- Job: closes the sides and lower edge of a drone's body against rain and dust. It carries no flight load.
- Datum: body centre, z = 0 on the arms' axes.
- Bottom plate: underside at z = -27.3. Each quarter of its edge has corners at (39, 153), (113, 111), (128, 57) and (152, 27).
- M3 screws enter that plate from below at (±40, ±143) and (±132, ±42).
- Six 38.1 mm arm tubes leave at 0, 60, 120, 180, 240 and 300 degrees. Each has a soft rubber collar, 49.6 mm outside and 37.1 mm inside before it is stretched over the tube, from radius 153 to 172.
- Leg sockets, 24 mm in diameter, pass down at (±111, ±64) and lean outward by 20 degrees. Against the plate each has a flange 26 mm wide, which reaches 14 mm outboard of that point and 19 mm inboard.
- A 7 mm switch sits at (-129, -89, 13), facing 196 degrees.
- The cover's skirt hangs outside; at z = 36 its inside measures 328 × 330 mm.
- Outdoor use, sun and rain. 60 a year.

With no load to carry, this is a skin, and what matters is a cheap tool for 60 a year. I vacuum form it from ASA, which stands sunlight, over a one-sided form. An injection mould for a part 328 mm long would not pay back.

The walls lean outward all the way up, about 9 degrees below the arms and 3 above, so the part leaves its form. The skin is 2 mm thick and the lower edge has a 4 mm radius.

Most of the floor is trimmed away. A ledge about 7 mm wide stays at the edge and reaches 2.5 mm under the plate, with eight rounded tabs for the screws and recesses round the leg sockets. Each recess runs 0.6 mm past the plate's edge and leaves a slit about 9 mm long, which would let in rain and dust. The socket's flange leaves no room for a smaller recess, so I close each slit with a bead of silicone, 15 mm long, laid from the shell to the flange once the sockets are on. It is a neutral-cure grade, which doesn't attack the aluminium. A socket that has been taken off needs a new bead. Screw holes are 4 mm, which gives M3 screws room for forming scatter.

The arm holes are 48 mm, smaller than the 49.6 mm collars, so the rubber is squeezed and seals. The switch gets a 7.2 mm hole.

The part in CadQuery (millimetres):

```python
"""Body shell."""

import math
import cadquery as cq

CLEAR = {2.2: 2.6, 3: 3.4, 4: 4.5}  # clearance holes


def corners(x, y):
    return [(-x, -y), (x, -y), (x, y), (-x, y)]


def polar(radius, angle):
    return radius * math.cos(math.radians(angle)), radius * math.sin(math.radians(angle))


ARM_ANGLES = [0, 60, 120, 180, 240, 300]
BODY_PLAN = [(42, -164), (122, -118), (138, -62), (163, -31)]  # one quarter
BODY_CORNER_R = 14
SKIN, SHELL_FLOOR = 2, 2.1
PLATE_T = 3.04
SPACER_POST_L, WASHER_T = 48, 0.5
ROOT_H = (SPACER_POST_L + WASHER_T) / 2
PLATE_TOP = ROOT_H + PLATE_T
SHELL_RINGS = [(-PLATE_TOP - SHELL_FLOOR, -6.5), (-2, -2.1), (36, 0)]  # z, offset from the plan
SHELL_EDGE_R = 4
SHELL_FLANGE = 14
SHELL_TAB_R = 7
ARM_HOLE_D = 48  # it squeezes the arm's rubber collar by a fifth
SWITCH_AT = (-128.95, -89.2, 13)
SWITCH_WAY = (*polar(1, 196), -0.055)
SWITCH_HOLE = 7.2
END_POSTS = corners(40, 143)
SHELL_SCREWS = corners(132, 42)
COLLAR_FROM = 153
COLLAR_L = 19
LEG_X = 111
LEG_Y = 64
LEG_SOCKET_D = 24


def body_plan(grow, z=0):
    front = [(-x, y) for x, y in reversed(BODY_PLAN)] + BODY_PLAN
    points = front + [(-x, -y) for x, y in front]
    plan = cq.Wire.makePolygon([cq.Vector(x, y, z) for x, y in points], close=True)
    plan = plan.fillet2D(BODY_CORNER_R, plan.Vertices())
    return plan.offset2D(grow)[0] if grow else plan


def seat(at, out):
    """A workplane whose z points out of the work."""
    return cq.Workplane(cq.Plane(origin=at, normal=out))


def shell_form(inset):
    """The shell as a solid, inset from its outside."""
    (low, grow), (waist, grow1), (rim, grow2) = SHELL_RINGS
    form = cq.Solid.makeLoft(
        [
            body_plan(grow - inset, low + inset * SHELL_FLOOR / SKIN),
            body_plan(grow1 - inset, waist),
            body_plan(grow2 - inset, rim),
        ],
        True,
    )
    return cq.Workplane(obj=form).faces("<Z").edges().fillet(SHELL_EDGE_R - inset)


def shell_opening(depth):
    z = SHELL_RINGS[0][0]
    floor = cq.Workplane("XY", origin=(0, 0, z))
    # a bead of silicone closes the slit that the leg circles leave at the plate's edge
    legs = floor.pushPoints(corners(LEG_X - 1, LEG_Y)).circle(LEG_SOCKET_D / 2 + 4).extrude(-1)
    opening = (
        cq.Workplane("XY", origin=(0, 0, z))
        .add(body_plan(-SHELL_FLANGE + 0.5, z))
        .toPending()
        .extrude(-1)
        .union(legs)
    )
    for x, y in END_POSTS + SHELL_SCREWS:
        tab = (
            cq.Workplane("XY", origin=(0, 0, z))
            .pushPoints([(1.05 * x, 1.05 * y)])
            .slot2D(0.1 * math.hypot(x, y) + 2 * SHELL_TAB_R, 2 * SHELL_TAB_R, math.degrees(math.atan2(y, x)))
            .extrude(-1)
        )
        opening = opening.cut(tab)
    outline = opening.faces(">Z").wires().val()
    return (
        cq.Workplane("XY", origin=(0, 0, z))
        .add(outline)
        .toPending()
        .offset2D(-2)
        .offset2D(2)
        .extrude(depth)
    )


shell = shell_form(0).cut(shell_form(SKIN)).cut(shell_opening(SKIN + 0.5))
shell = shell.cut(
    cq.Workplane("XY", origin=(0, 0, -PLATE_TOP))
    .pushPoints(END_POSTS + SHELL_SCREWS)
    .circle(CLEAR[3] / 2 + 0.3)
    .extrude(-SHELL_FLOOR)
)
for a in ARM_ANGLES:
    arm = seat((*polar(COLLAR_FROM, a), 0), (*polar(1, a), 0))
    shell = shell.cut(arm.circle(ARM_HOLE_D / 2).extrude(COLLAR_L))
shell = shell.cut(seat(SWITCH_AT, SWITCH_WAY).circle(SWITCH_HOLE / 2).extrude(2 * SKIN, both=True))

result = shell
```
